The forearm of a small robot turns in a crossed roller bearing, 40 × 51 × 5 mm, let into the cheek of the upper arm. Design what holds the bearing's outer ring. It also carries an encoder read head and a dust cap.

From the cheek's outer face, outward positive:
- The bearing stands 0.5 mm proud. Its inner ring, up to 44 mm across, turns.
- A 46 mm magnetic ring turns from 3 to 6 mm. The head, 2.5 mm thick, faces it; its two M2 screws are 8 mm apart, centred on radius 26.2 at 120°.
- Six M2 threads on a 56 mm circle, first at 30°. A 2 mm setting pin at radius 28, 0°. The head's lead at radius 27.75, 165°.
- The cap's O-ring grips a 60 mm round lip.

Worst load: 43 N sideways at the fingertips, 254 mm out, tips the joint with 10.9 N m. The bearing must have no play. 40 a year.

No play means that the screws must clamp the ring and nothing else. I turn a 6061 ring that bears on the bearing at 0.5 mm and stands 0.2 mm clear of the cheek everywhere else, so it can't bottom out first.

A shallow recess, 51.2 mm across, locates it over the bearing. The bore is 47.2 mm: it clears the turning inner ring, and the 46 mm magnet by 0.6 mm, and still covers 1.9 mm of the outer ring's face.

Tipping by 10.9 N m loads the worst of six screws with 2 × 10.9 / (6 × 0.028) = 130 N, well below what a tightened M2 clamps with.

The top lies at 3.5 mm, so the read head spans 3.5 to 6 mm, within the magnet's height. The outside is the cap's 60 mm lip, with a rounded 20° lead-in for the O-ring. The remaining holes are for setting pin, lead and the head's M2 screws.

CAD program (build123d, mm):

```python
"""Elbow retainer. Clamps the crossed roller's outer ring, and stands clear of the cheek; z from the cheek."""

import math
from build123d import *

CLEAR = {2: 2.4, 2.5: 2.9, 3: 3.4, 4: 4.5, 5: 5.5, 6: 6.6}


def polar(r, angle, centre=(0, 0)):
    return (centre[0] + r * math.cos(math.radians(angle)), centre[1] + r * math.sin(math.radians(angle)))


def ring(r, count, first=0, centre=(0, 0)):
    return [polar(r, first + 360 * k / count, centre) for k in range(count)]


def turned_by(points, angle):
    return [polar(math.hypot(x, y), angle + math.degrees(math.atan2(y, x))) for x, y in points]


ELBOW_CAP = (33, 27.5, 9, 30, 3.5, 1.5, 1, 2)
LIP_LEAD, LIP_ANGLE, LIP_EDGE = 1, 20, 0.3  # the O-ring's lead-in to ISO 3601-2: length, angle and the radius of its edges
LIP_TAPER = LIP_LEAD * math.tan(math.radians(LIP_ANGLE))
ARM_TIP_HALF = 14
ELBOW_BEARING, ELBOW_BEARING_Z, RETAINER_SCREWS, CLAMP_GAP = (40, 51, 5), 9.5, ring(28, 6, 30), 0.2  # the gap keeps the retainer off the cheek, so that it bears on the outer ring alone
ELBOW_HEAD_PORT = polar(27.75, 165)
ELBOW_HEAD_PORT_D = 2.8
ELBOW_MASTER = (28, 0)
ELBOW_HEAD_R, ELBOW_HEAD_ANGLE, ELBOW_HEAD_SCREWS = 26.2, 120, [(0, -4), (0, 4)]
ADD = Mode.ADD
CUT = Mode.SUBTRACT
STANDING = (Align.CENTER, Align.CENTER, Align.MIN)


def rounding(before, corner, after, r):
    """Start, middle and end of the arc that rounds a corner; a negative r gives a chamfer's ends."""
    a, b = (before - corner).normalized(), (after - corner).normalized()
    half = math.acos(max(-1, min(1, a.dot(b)))) / 2
    run = r / math.tan(half) if r > 0 else -r
    return corner + a * run, corner + (a + b).normalized() * (r / math.sin(half) - r) if r > 0 else None, corner + b * run


def edges_along(roundings):
    edges = []
    for (start, middle, end), following in zip(roundings, [*roundings[1:], None]):
        if (start - end).length > 1e-6:
            edges.append(Edge.make_line(start, end) if middle is None else Edge.make_three_point_arc(start, middle, end))
        if following and (end - following[0]).length > 1e-6:
            edges.append(Edge.make_line(end, following[0]))
    return edges


def outline(corners):
    """A face through (x, y) or (x, y, r): r rounds the corner, and a negative r chamfers it."""
    if sum(a[0] * b[1] - a[1] * b[0] for a, b in zip(corners, [*corners[1:], corners[0]])) < 0:
        corners = corners[::-1]
    points = [Vector(c[0], c[1]) for c in corners]
    ends = [rounding(points[k - 1], points[k], points[(k + 1) % len(points)], corner[2] if len(corner) > 2 else 0) for k, corner in enumerate(corners)]
    face = Face(Wire(edges_along([*ends, (ends[0][0], None, ends[0][0])])))
    return face if face.normal_at().Z > 0 else -face


def half_section(corners):
    """A turned piece's section through (radius, z) corners."""
    return Plane.XZ * outline(corners)


def posts(places, d, z0, z1, mode=ADD):
    with Locations(*[(x, y, min(z0, z1)) for x, y in places]):
        Cylinder(d / 2, abs(z1 - z0), align=STANDING, mode=mode)


def holes(places, d, z0, z1):
    posts(places, d, z0, z1, CUT)


def cap_lip(radius, height):
    """Section corners of the rim that a cap's O-ring slides onto, from its foot up."""
    return [(radius, 0), (radius, height - LIP_LEAD, LIP_EDGE), (radius - LIP_TAPER, height, LIP_EDGE)]


def head_screws(places, radius, angle):
    """Where the screws of a read head stand when it is set on that radius."""
    return turned_by([(radius + x, y) for x, y in places], angle)


height, r, proud = ELBOW_CAP[4], ELBOW_BEARING[1] / 2 + 0.1, ELBOW_BEARING_Z + ELBOW_BEARING[2] - ARM_TIP_HALF
foot, *lip = cap_lip(ELBOW_CAP[3], height)
with BuildPart() as retainer:
    revolve(half_section([(23.6, proud), (r, proud), (r, CLAMP_GAP), (foot[0], CLAMP_GAP), *lip, (23.6, height)]), Axis.Z)
    holes([*RETAINER_SCREWS, ELBOW_MASTER], CLEAR[2], 0, height)
    holes([ELBOW_HEAD_PORT], ELBOW_HEAD_PORT_D, 0, height)
    holes(head_screws(ELBOW_HEAD_SCREWS, ELBOW_HEAD_R, ELBOW_HEAD_ANGLE), 2, 0, height)

result = retainer.part
```
